- Bottom of a work tray that rides on a conveyor belt.
- Datum: tray centre, z = 0 on the belt.
- Tray outline, set by the stations: 790 x 426 mm. Guides stand 428 mm apart.
- Above it lie a nest plate and two end bars, held by M5 screws from above: at x = ±375, y = ±144, ±172 and ±200; at x = 0, y = ±30; at x = ±340, y = ±30.
- A lock bolt, 8 mm across, enters at the middle of a long side, up to 12 mm inside the edge, between z = 5 and 13. It needs 3 mm of play each way along the tray.
- The tray may be put on either way round.
- Load: 100 kg spread, with up to 150 mm overhanging as it crosses to a station.
- 100 a year.

The base needs a flat sliding face, many threads and low weight. A plain 6 mm plate of 6061-T6 gives all three at about 5.4 kg. It is cut by laser and anodised.

Six millimetres is chosen for the threads: 18 M5 holes are tapped straight through, so a screw can engage by a full diameter and still end 1 mm above the belt, without nuts. Bending asks less. With 150 overhanging, the load and tray weight give about 16 N m, or 6 MPa across the full width.

The lock bolt dips 1 mm into the plate's thickness, so each long edge has a notch at its middle. It is 14 wide, which gives the 8 mm bolt its 3 each way, and 15 deep with a round end. Having one on both sides lets the tray go on either way round. The long cut edges are broken by 0.25 for handling.

CAD program (CadQuery, mm):

```python
"""Tray base."""

import cadquery as cq

EDGE_BREAK = 0.25  # on the cut edges that a hand meets; brushed, as the plate is too large for the tumbler
LOCK_NOTCH = (14, 15)
TRAY_LENGTH = 790
TRAY_W = 426
TRAY_BASE_T = 6
TRAY_BAR_W = 40
BAR_SCREWS = (-200, -172, -144, 144, 172, 200)
NEST_SCREWS = (680, 60)


def corners_of(w, h):
    return [(i * w / 2, k * h / 2) for i in (-1, 1) for k in (-1, 1)]


def nest_anchors():
    """The two screws at the nest plate's middle."""
    return [(0, k * NEST_SCREWS[1] / 2) for k in (-1, 1)]


def tray_screws():
    return [(i * (TRAY_LENGTH - TRAY_BAR_W) / 2, y) for i in (-1, 1) for y in BAR_SCREWS] + nest_anchors()


part = (
    cq.Workplane("XY")
    .box(TRAY_LENGTH, TRAY_W, TRAY_BASE_T, centered=(True, True, False))
    .edges("|Z")
    .fillet(2)
)

# Both long edges have a notch for the lock bolt, so that a tray goes on either way round.
part = (
    part.faces(">Z")
    .workplane(origin=(0, 0, TRAY_BASE_T))
    .pushPoints([(0, -TRAY_W / 2), (0, TRAY_W / 2)])
    .slot2D(2 * LOCK_NOTCH[1], LOCK_NOTCH[0], 90)
    .cutThruAll()
)

# The outlines of both faces, and the upright edges at the mouths of the notches
mouths = part.edges("|Z").filter(
    lambda e: abs(e.Center().x) < LOCK_NOTCH[0] and abs(e.Center().y) > TRAY_W / 2 - 1
)
part = part.faces("|Z").edges().add(mouths).chamfer(EDGE_BREAK)

result = (
    part.faces(">Z")
    .workplane(origin=(0, 0, TRAY_BASE_T))
    .pushPoints(tray_screws() + corners_of(*NEST_SCREWS))
    .hole(5)
)
```
